- Job: edges the deck of a hand-pushed 360 kg welding cart, stiffens it and takes the knocks from walls and door frames.
- Datum: floor, centreline and front edge of the deck plate.
- Deck plate: 1,456.6 x 523.6 mm, corners R156.8, 5 mm thick, top 190 mm above the floor. The part is fixed all round it.
- Frame rails under the plate reach down to 145 mm and should be hidden.
- Two axles, 26 mm in diameter, pass out sideways 274.8 mm behind the front edge and 143 mm above the floor. They must not touch.
- The road wheels' inner faces turn 268 mm from the centreline.
- Castor forks swivel out under the rear sides; their tops are at 138 mm.
- Load: a bump at walking pace, 1 m/s, about 180 J.
- Hands and shins meet the edges. Indoor workshop, wet floors.
- 300 a year.

The rim has to cover the rails, clear the castors and fit between plate and wheel. A band 48 mm high does this: flush with the plate at 190 mm, its lower edge at 142 mm lies 3 mm below the rails and 4 mm above the castor forks.

It is 3 mm S235, cut by laser as one strip about 3.7 m long and rolled to R160 outside at four corners. Mild steel welds to the plate and dents rather than cracks. With 0.2 mm of gap to the plate, the outside stands 265 mm from the centreline, 3 mm clear of the wheels. The ends meet at the middle of the rear with a 0.5 mm gap for the weld.

Each axle passes through a notch open at the bottom, 28 mm wide and 15 mm high, with 1 mm of clearance round the 26 mm axle. The open notch lets each axle be brought up from below. Cut edges are broken by 0.3 mm. How far a 180 J bump dents it is to be tested.

The model, in CadQuery:

```python
"""Deck rim. z = 0 is the floor and y = 0 the centreline; x runs to the rear, and x = 0 lies 24.8 mm behind the deck plate's front edge."""

import cadquery as cq

DECK_Z = 190
DECK_FRONT = -28
DECK_REAR = 1435
DECK_W = 530
DECK_CORNER = 160
DECK_H = 48
RIM_T = 3
WHEEL_X = 250
WHEEL_D = 286
AXLE_D = 20
EDGE_BREAK = 0.3  # sheets too large to tumble pass a deburring brush after the laser; it rounds their cut edges, most of which are drawn chamfered

length = DECK_REAR - DECK_FRONT
base = cq.Workplane("XY", origin=((DECK_FRONT + DECK_REAR) / 2, 0, DECK_Z - DECK_H))

inside = (
    base.box(length - 2 * RIM_T, DECK_W - 2 * RIM_T, DECK_H, centered=(True, True, False))
    .edges("|Z")
    .fillet(DECK_CORNER - RIM_T)
)
# the sheet's ends meet at the rear, 0.5 mm apart
gap = cq.Workplane("XY", origin=(DECK_REAR, 0, DECK_Z - DECK_H / 2)).box(4 * RIM_T, 0.5, 2 * DECK_H)
# the axles pass here
axle_slots = (
    cq.Workplane("XZ")
    .center(WHEEL_X, WHEEL_D / 2 - 5)
    .slot2D(10 + AXLE_D + 8, AXLE_D + 8, 90)
    .extrude(DECK_W, both=True)
)

rim = (
    base.box(length, DECK_W, DECK_H, centered=(True, True, False))
    .edges("|Z")
    .fillet(DECK_CORNER)
    .cut(inside)
    .cut(gap)
    .cut(axle_slots)
)


def is_cut_edge(edge):
    """True where a face of the sheet meets a cut: neither an edge across the thickness nor a bend line."""
    across = abs(edge.Length() - RIM_T) < 0.01
    bend_line = abs(edge.Length() - DECK_H) < 0.01 and abs(edge.Center().y) > 1
    return not across and not bend_line


result = rim.edges().filter(is_cut_edge).chamfer(EDGE_BREAK)
```
